Two arms swing on a 20 mm trunnion, and a lever sits on a 14 mm square at the trunnion's end. Something must stop the arms from wandering toward the lever. It must also guide the trunnion into the square during assembly, when the fitter can't see it.

Measure along the trunnion from the end face of the outer arm's bush. The lever's face is 43.9 mm away. The bush is 20 mm inside and 23 mm outside, and stands 0.5 mm proud of its arm. The arms turn slowly against this part and must not be clamped. The lever's end, to which it will be welded, is 36 mm across.

No torque passes through it, only light side thrust. Make it suitable for 3,200 a year and a dusty indoor store.

A plain length of tube does both jobs: it surrounds the trunnion and its end face stops the arms. I saw it from precision steel tube in S235, so the bore needs no machining.

The length is 43.7 mm, which leaves 0.2 mm at the bush and keeps the arms free. The outside diameter is 25 mm and the wall 2.2 mm. The end face therefore covers the bush's ring from 20.6 mm to its full 23 mm.

The 20.6 mm bore slides easily over the 20 mm trunnion, yet centres it to about 0.3 mm. It is also wider than the square's 19.8 mm diagonal, so the tube leaves the square fully open. On the 36 mm lever end, a ledge of 5.5 mm remains for the weld. It is zinc plated together with the lever.

The part in OpenSCAD (millimetres):

```openscad
// Spacer. The hub of a lever: it leads the trunnion into the square, and keeps the arms in place.

$fn = 96;

arm_x = [786.5, 793.6];
pivot_bush = [20, 23, 7, 30, 1.5];
lever_x = 843;
spacer_x = arm_x[1] + pivot_bush[2] - pivot_bush[4] + 0.2;
spacer_tube = [25, 2.2];
spacer_l = lever_x - spacer_x;
eps = 0.01;

module tube(outside, wall, length) {
    difference() {
        cylinder(d = outside, h = length);
        translate([0, 0, -eps])
            cylinder(d = outside - 2 * wall, h = length + 2 * eps);
    }
}

tube(spacer_tube[0], spacer_tube[1], spacer_l);
```
